- Sets the distance between two 6001 ball bearings on a small wheel axle.
- Datum: the face of the first bearing. The second bearing's face is 8 mm away.
- Bearings: inner rings 12 mm bore and 17.1 mm outside; outer rings start at 17.2 mm. Inner rings turn at 600 rpm, outer rings stand still.
- Housing bore: 27.99 mm.
- Axle: 12.01 mm, its end tapered to 11 mm. It is pressed in last, blind, through both bearings, so the part must already lie in line with them.
- Load: up to 2 kN along the axis while the axle is pressed in; little afterwards.
- Yearly need: 6,000.

The part may touch only the turning inner rings, yet it must centre itself in the housing before the axle arrives. Two diameters solve that.

Both ends are 16 mm across, inside the inner rings' 17.1 mm. Between them a rim of 27 mm lies in the housing bore with 0.5 mm of play at the radius, which the axle's taper takes up. The rim is 5 mm wide and stays 1.5 mm off each bearing, so it never rubs on an outer ring.

The bore is 12.2 mm, which lets the axle pass freely. The 8 mm length matters most, because it sets the bearings' distance.

Pressing puts 2,000 N on π/4 × (16² - 12.2²) = 84 mm², or 24 MPa. Aluminium 6061 carries that easily and turns quickly from bar.

The model, in build123d:

```python
"""Bearing spacer. Stands between the inner rings; its rim keeps it centred in the bore until the axle is pressed through."""

from build123d import *

SPACER_L = 8
SPACER_D = 16
SPACER_BORE = 12.2
SPACER_RIM = 27
SPACER_NOSE = 1.5


def groove(d, sizes):
    root, width, start = sizes
    return [(d, start), (root, start), (root, start + width), (d, start + width)]


profile = [(SPACER_BORE, 0), (SPACER_D, 0), *groove(SPACER_D, (SPACER_RIM, SPACER_L - 2 * SPACER_NOSE, SPACER_NOSE)), (SPACER_D, SPACER_L), (SPACER_BORE, SPACER_L)]

with BuildPart() as part:
    with BuildSketch(Plane.XZ):
        Polygon(*[(d / 2, z) for d, z in profile], align=None)
    revolve(axis=Axis.Z)

result = part.part
```
